Please design the cover for a control cabinet that stands under a machine table. The cabinet is an open steel box, 800 mm wide and 500 mm high outside. Its side walls end level with two lips, 23 mm wide, that run along the top and bottom edges.

From the middle of the opening, the lips have M4 threads at x = -340, 0 and 340 mm, each at y = ±236 mm. The cabinet stands on frame members that reach out under the cover, so nothing may hang below y = -250 mm.

There is 230 V inside. The cover must therefore be metal, bonded to the earthed cabinet, and removable only with a tool. Electricians lift it off by hand. The hall is dry. We build 20 a year.

A flat sheet is enough, because the box already has lips and level walls to close against. I use 2 mm DC01 steel, laser-cut and powder coated. It weighs 800 × 498 × 2 mm × 7.85 g/cm³ = 6.3 kg, which one person can lift.

The sheet is as wide as the cabinet but only 498 mm high. That leaves 1 mm at the bottom, so it doesn't scrape on the frame members.

Six 4.5 mm holes match the threads. The middle pair halves the 680 mm between the outer screws and keeps the long edges from gaping. The screws also bond the sheet to the cabinet, which needs bare metal at their seats.

Bare hands hold this sheet, and it is too large to tumble. Its outer edges are therefore brushed to a 0.3 mm break on both sides, and the corners have a 3 mm radius.

The model, in CadQuery:

```python
"""Cabinet lid."""

import cadquery as cq

CLEAR = {3: 3.4, 4: 4.5, 5: 5.5, 6: 6.6, 8: 9.0, 10: 11.0}  # ISO 273 medium
EDGE_BREAK = 0.3  # on the cut edges that a hand meets, where a piece is too large to tumble
SHEET = 2.0
CASE_LIP = 22.0
LID_INSET = 60.0
CABINET = (800.0, 500.0, 205.0)

size = CABINET
rows = size[1] - CASE_LIP - 6

lid = (
    cq.Workplane("XY")
    .box(size[0], size[1] - 2, SHEET, centered=(True, True, False))
    .edges("|Z")
    .fillet(3)
    .faces("|Z")
    .edges()
    .chamfer(EDGE_BREAK)
    .faces(">Z")
    .workplane(origin=(0, 0, SHEET))
    .rarray(size[0] / 2 - LID_INSET, rows, 3, 2)
    .hole(CLEAR[4])
)

result = lid
```
